A terminal joins a transformer's winding wire to a circuit board. It is pushed into a plastic carrier, wire is wrapped and soldered on it, and its free end is soldered into the board.

Heights are from the floor of the carrier's blind hole:
- The hole is 1.0 mm round with four flats 0.8 mm apart. Its mouth, at 5.9 mm, has a 90° countersink 1.4 mm across.
- The board lies from 10.7 to 12.3 mm, with a 1.6 mm hole on the same axis. At least 2 mm must show beyond it.
- Pull: 10 N after soldering.
- Side load: 12 N from the wire, 2 mm above the carrier. It must not turn during wrapping.
- Current: 3 A, at up to 115 °C.
- It must enter both holes without shaving them, and take solder.

Eight million are needed a year, fed by machine.

The hole's flats call for a 0.8 mm square, which cannot turn. Corners 1.1 mm across bite 0.05 mm a side into the 1.0 mm round and provide the grip, yet clear the board's hole.

Side load settles the metal. Bending at the mouth is about 12 x 2.3 / (0.8³ / 6) = 320 MPa. Hard copper would yield near that; hard phosphor bronze bears over 500 MPa. At 3 A the section carries 4.7 A/mm².

A length of 15 mm leaves 2.7 mm beyond the board. Both ends have the same 0.5 mm long point, narrowing to 0.5 mm, so the pin finds either hole and a feeder need not sort it end for end.

For eight million a year, a header cuts tinned wire, squares it through a die and points it, without scrap. The section is constant between the points, as that needs. The cut tips stay bare, so solder must wet the tinned sides.

The part in CadQuery (millimetres):

```python
"""Pin."""

import cadquery as cq

PIN_W = 0.8
PIN_D = 1.1  # over the corners
PIN_L = 15  # both ends alike
POINT_L = 0.5
POINT_D = 0.5


def pin_profile():
    """Radius and height over the pin's corners, from point to point."""
    end = [(0, 0), (POINT_D / 2, 0), (PIN_D / 2, POINT_L)]
    return end + [(r, PIN_L - z) for r, z in reversed(end)]


pin = (
    cq.Workplane("XZ")
    .polyline(pin_profile())
    .close()
    .revolve(360, (0, 0, 0), (0, 1, 0))
    .intersect(
        cq.Workplane("XY").box(PIN_W, PIN_W, PIN_L, centered=(True, True, False))
    )
)

result = pin
```
